The battery pack of a window robot must not rattle or shift. It is 53 x 28.4 x 28.4 mm and weighs 88 g. We need the layer between it and what it stands on.

Datum: the middle of the pack's underside, x along the pack, y toward the shell.
- The pack's underside lies 1 mm above its supports, which are all at one height.
- The pack's long edges are rounded by 7.1 mm, so its underside is flat only from y = -7.1 to 7.1.
- Support 1: an ABS floor that ends in an arc of 42 mm radius about (-1, -40.6).
- Support 2: three ABS ribs, 1.4 mm wide, at x = -15, 0 and 15, from y = 2.4 to 13.2.
- Stops leave 0.4 mm of play at each end of the pack. Ribs in the cover end 0.5 mm above it.

The robot hangs with x vertical and swings about as it works. The inside is damp. The pack's sleeve is soft PVC. Numbers: 50,000 a year.

Stops and cover ribs already catch the pack in a fall, so this layer only has to take up the play and carry the weight in normal use. Double-sided foam tape does both without screws or a bracket, and it gives where floor and ribs differ a little in height. The foam must be closed-cell, because of the damp, and the adhesive a kind that resists plasticiser: what seeps out of soft PVC softens ordinary ones until they let go.

It is 1 mm thick, to fill the gap, and measures 45 x 24.4 mm. That keeps it 4 mm inside the pack's ends and 2 mm inside its sides. But the pack's long edges are round, so the tape touches only the flat middle 14.2 mm: a strip of 5.1 mm along each side stays bare and sticky, and holds nothing. The width should come down to 14 mm before the die is made; the tape then holds as well. Corners are rounded by 2 mm.

About 500 mm² of it lie on the floor, and about 290 mm² of these also touch the pack; the ribs support the outer half. The pack's weight of 0.86 N then shears the tape with 0.86 / 290 = 0.0030 MPa. That is far from tearing a foam tape off, but more than the 0.0018 MPa (55 cm² per kg) that is usual for a load that hangs for good. The robot hangs only while it works, and if the tape creeps, the lower stop takes the pack after 0.4 mm.

The plain outline is cut from roll stock with a steel-rule die.

CAD program (CadQuery, mm):

```python
"""Battery tape. It lies on the supports at z = 0; the brief's datum, on the pack's underside, is at z = 1."""

import cadquery as cq

CELL_D = 14.2
PACK_L = 53
TAPE_T = 1

result = (
    cq.Workplane("XY")
    .rect(PACK_L - 8, 2 * (CELL_D - 2))
    .extrude(TAPE_T)
    .edges("|Z")
    .fillet(2)
)
```
